A servomotor's shaft is too short to reach its belt, and this part carries the pulley out to it. From the motor's flange face, the shaft is 19 mm in diameter and 30 long, with a 6 mm key and an M6 thread in its end; the centring rim round it stands 3 mm proud. The pulley is 22 long with a 25 mm bore and an 8 mm keyway, and its far face must lie at 71 mm. The belt pulls with about 410 N at 59 mm, and peak torque is 6.5 N m, reversing. There is room to 90 mm from the flange. One robot has one, so 150 are made yearly.

The pulley sits wholly beyond the end of the motor's shaft, so the hub is a stepped extension, turned from C45.

It starts at 4 mm, clear of the motor's rim. The first part is 34 in diameter up to 49 mm and holds the 19 mm shaft over 22 mm of length. There it steps to 25, and the step is the pulley's inner stop: 49 + 22 = 71. A circlip in a groove at 71 holds the outer face.

The keyway for the motor's 6 mm key is slotted from the open end, and runs out into a groove 26 in diameter, from 26 mm to the bore's floor at 30. In a plain bore the keyway would end in solid steel, and the slotting tool would have nowhere to run out. The keyway's corners reach a diameter of 25.3, so the groove clears them. It leaves 4 mm of wall, and takes 4 mm from the length that holds the shaft.

An M6 × 25 screw draws the hub onto the shaft. Its head sits at 43 mm, down an 11 mm bore that is open at the front for a long key, and 12 mm of thread engages.

The pulley's key is the low 8 × 5 form. Its slot is 3.1 deep and leaves 3.9 mm of steel over the screw's bore. At the motor's flange the belt bends the 19 mm shaft with 410 × 59 = 24 N m, about 36 MPa.

The part in CadQuery (millimetres):

```python
"""A5 pulley hub."""

import cadquery as cq

LEAD_IN = 0.5
KEY_W, KEY_H, KEY_LENGTH, KEY_SUNK = 8, 5, 16, 3.1  # DIN 6885-3, for the pulley's seat of 25
CLIP_GROOVE, CLIP_SLOT = 23.9, 1.3  # DIN 471
SHAFT, SHAFT_L, SHAFT_KEY, SHAFT_KEY_PROUD = 19, 30, 6, 2.8  # wrist motor

ARM_REAR_X = -235
PLATE_T = 15
REAR_PULLEY_X = -179  # front face
PULLEY_L = 22
MOTOR_X = ARM_REAR_X - PLATE_T

PULLEY_SCREW_Z = 43
RUN_OUT_D, RUN_OUT_L = 26, 4  # groove at the bore's floor, where the keyway's slotting tool runs out

HUB_D, SEAT_D = 34, 25
FRONT = 4
end = REAR_PULLEY_X - MOTOR_X
shoulder = end - PULLEY_L
top = end + 3.5


def turn(outline):
    """An outline of (diameter, z), closed along the axis and revolved about it."""
    points = [(0, outline[0][1])] + [(d / 2, z) for d, z in outline] + [(0, outline[-1][1])]
    return cq.Workplane("XZ").polyline(points).close().revolve(360, (0, 0), (0, 1))


outside = turn([
    (HUB_D - 2 * LEAD_IN, FRONT),
    (HUB_D, FRONT + LEAD_IN),
    (HUB_D, shoulder - LEAD_IN),
    (HUB_D - 2 * LEAD_IN, shoulder),
    (SEAT_D, shoulder),
    (SEAT_D, top - LEAD_IN),
    (SEAT_D - 2 * LEAD_IN, top),
])
inside = turn([
    (SHAFT + 2 * LEAD_IN, FRONT),
    (SHAFT, FRONT + LEAD_IN),
    (SHAFT, SHAFT_L - RUN_OUT_L),
    (RUN_OUT_D, SHAFT_L - RUN_OUT_L),
    (RUN_OUT_D, SHAFT_L),
    (6.6, SHAFT_L),
    (6.6, PULLEY_SCREW_Z),
    (11, PULLEY_SCREW_Z),
    (11, top),
])

keyway = (
    cq.Workplane("XY", origin=(0, 0, FRONT))
    .box(
        SHAFT / 2 + SHAFT_KEY_PROUD,
        SHAFT_KEY,
        SHAFT_L - RUN_OUT_L / 2 - FRONT,  # ends inside the groove
        centered=(False, True, False),
    )
)

clip_groove = (
    cq.Workplane("XY", origin=(0, 0, end))
    .circle(SEAT_D / 2 + 0.5)
    .circle(CLIP_GROOVE / 2)
    .extrude(CLIP_SLOT)
)

key_seat = (
    cq.Workplane(cq.Plane(
        origin=(SEAT_D / 2 - KEY_SUNK, 0, end - PULLEY_L / 2),
        xDir=(0, 0, 1),
        normal=(1, 0, 0),
    ))
    .slot2D(KEY_LENGTH, KEY_W)
    .extrude(KEY_H)
)

result = outside.cut(inside).cut(keyway).cut(clip_groove).cut(key_seat)
```
